A toy bird flaps 25° up and 11° down, and the skin under its right wing has to follow. When the wing rises, the path under its root grows by 11 mm; at the front and rear edges it grows by 5.5 mm. At the bottom of the stroke the wing tip brushes the floor.

Positions are sideways from the bird's centre plane, and down from the plane of the seam with the upper skin. The body's opening is at 41 mm, about 54 mm long, and its lowest point is 15 mm down. A baffle is sewn across the wing at 54 mm and holds the fibre outboard of it. The wing may end no further out than 130 mm. Expect claws, saliva and hand washing. Quantity: 100,000 a year.

The upstroke decides this part, since it needs 11 mm of spare cloth underneath. A tuck alone would have to cut over 5 mm up into the root. Instead a shallow tuck is followed by a fold that hangs down between 43.5 and 46.5 mm from the centre plane. The fold reaches 20 mm below the seam plane, about 6 mm lower than the wing beside it. Cloth down one side and up the other gives about 12.5 mm. At the edges the tuck is 3 mm deep and stores 6 mm.

The material is cream plush, die cut and sewn. Beyond the fold the skin flattens from about 14 mm deep to 10 mm at 110 mm out, and curls up to the tip at 120 mm, so that the wing brushes the floor with a soft, rounded edge.

CAD program (CadQuery, mm):

```python
"""Right wing underside."""

import math
import cadquery as cq

PLUSH = 1.0
WING_ROOT = 41
TIP_R = 3
WING = [(35, -32, 24, -16, -1, 16, 2), (41, -31, 23, -15, -1, 14.5, 2), (52, -31, 23, -12.5, -2, 12.5, 2.3), (73, -24, 24.5, -11, -3, 12, 2.4),
        (97, -13, 26, -11, -3, 11, 2.4), (110, -4, 24, -10, -3, 9, 2.3), (117, 2, 20, -7, -2, 6, 2.1), (120, 7, 15, -4, -1, 2, 2)]  # heights from its seam
PLEAT_AT, PLEAT_GAP, TUCK, FOLD = 42.5, 1, (-28, 20, -13.4, -1, 10, 2.3), (-30.5, 22.5, -20, -6, -1, 2.3)


def stations(rows, count):
    """Rows at even steps, on a smooth curve that passes through the given ones and never overshoots them."""
    steps = [math.dist(a[:6], b[:6]) for a, b in zip(rows, rows[1:])]
    rates = [[(v - u) / h for u, v in zip(a, b)] for a, b, h in zip(rows, rows[1:], steps)]
    slopes = [rates[0], *([2 * p * q / (p + q) if p * q > 0 else 0 for p, q in zip(a, b)] for a, b in zip(rates, rates[1:])), rates[-1]]
    for i in range(count):
        s, k = i * sum(steps) / (count - 1), 0
        while k < len(steps) - 1 and s > steps[k]:
            s, k = s - steps[k], k + 1
        t, h = s / steps[k], steps[k]
        yield [(1 + 2 * t) * (1 - t) ** 2 * a + t * (1 - t) ** 2 * h * p + t * t * (3 - 2 * t) * b + t * t * (t - 1) * h * q
               for a, b, p, q in zip(rows[k], rows[k + 1], slopes[k], slopes[k + 1])]


def ring(row, count=20):
    """Points round one row's section."""
    place, start, end, low, widest, high, fullness = row
    points = []
    for k in range(count):
        angle = math.tau * (k - 2.5) / count
        c, s = math.cos(angle), math.sin(angle)
        r = (abs(c) ** fullness + abs(s) ** fullness) ** (-1 / fullness)
        across, z = (start + end + (end - start) * r * c) / 2, widest + r * s * (high - widest if s > 0 else widest - low)
        points.append(cq.Vector(place, across, z))
    return points


def skinned(rings, inset, way):
    """A smooth solid through rings of points that follow each other along way, drawn in all over by inset."""
    wires, last = [], len(rings) - 1
    for i, points in enumerate(rings):
        behind, ahead = rings[max(i - 1, 0)], rings[min(i + 1, last)]
        rounds = [(points[(k + 1) % len(points)] - p).normalized() + (p - points[k - 1]).normalized() for k, p in enumerate(points)]
        points = [p - r.cross(a - b).normalized() * inset for p, r, a, b in zip(points, rounds, ahead, behind)]
        if i in (0, last):
            level = rings[i][0].dot(way) + (-inset if i else inset)
            points = [p + way * (level - p.dot(way)) for p in points]
        edge = cq.Edge.makeSpline(points, periodic=True, parameters=list(range(len(points) + 1)))
        wires.append(cq.Wire.assembleEdges([edge]))
    return cq.Workplane(obj=cq.Solid.makeLoft(wires))


def stuffed(inset=0.0):
    """The outside of the right wing; with inset, what lies that far under it."""
    shape = skinned([ring(row) for row in stations(WING, 20)], inset, cq.Vector(1, 0, 0))
    if not inset:
        return shape.faces(">X").edges().fillet(TIP_R)
    return shape


def pleated_wing(inset=0.0):
    """The right wing with the pleat at its root."""
    def disc(span, section):
        start, end, low, widest, high, fullness = section
        points = ring((span[0], start + inset, end - inset, low + inset, widest, high - inset, fullness))
        outline = cq.Wire.assembleEdges([cq.Edge.makeSpline(points, periodic=True)])
        return cq.Workplane(obj=cq.Solid.extrudeLinear(outline, [], cq.Vector(span[1] - span[0], 0, 0)))

    tuck = (PLEAT_AT - inset, PLEAT_AT + PLEAT_GAP + inset)
    fold = (tuck[1], PLEAT_AT + 2 * (PLEAT_GAP + PLUSH) - inset)
    return stuffed(inset).cut(between(x=tuck).cut(disc(tuck, TUCK))).union(disc(fold, FOLD))


def between(x=(-200, 200), y=(-200, 200), z=(-200, 200)):
    """The room between seams."""
    return cq.Workplane("XY", origin=(x[0], y[0], z[0])).box(x[1] - x[0], y[1] - y[0], z[1] - z[0], centered=False)


def panel(outside, inside, seams):
    """The cloth between two surfaces, as far as its seams."""
    return outside.intersect(seams).cut(inside)


def make_right_wing_underside():
    return panel(pleated_wing(), pleated_wing(PLUSH), between(x=(WING_ROOT, 200), z=(-100, 0)))


result = make_right_wing_underside()
```
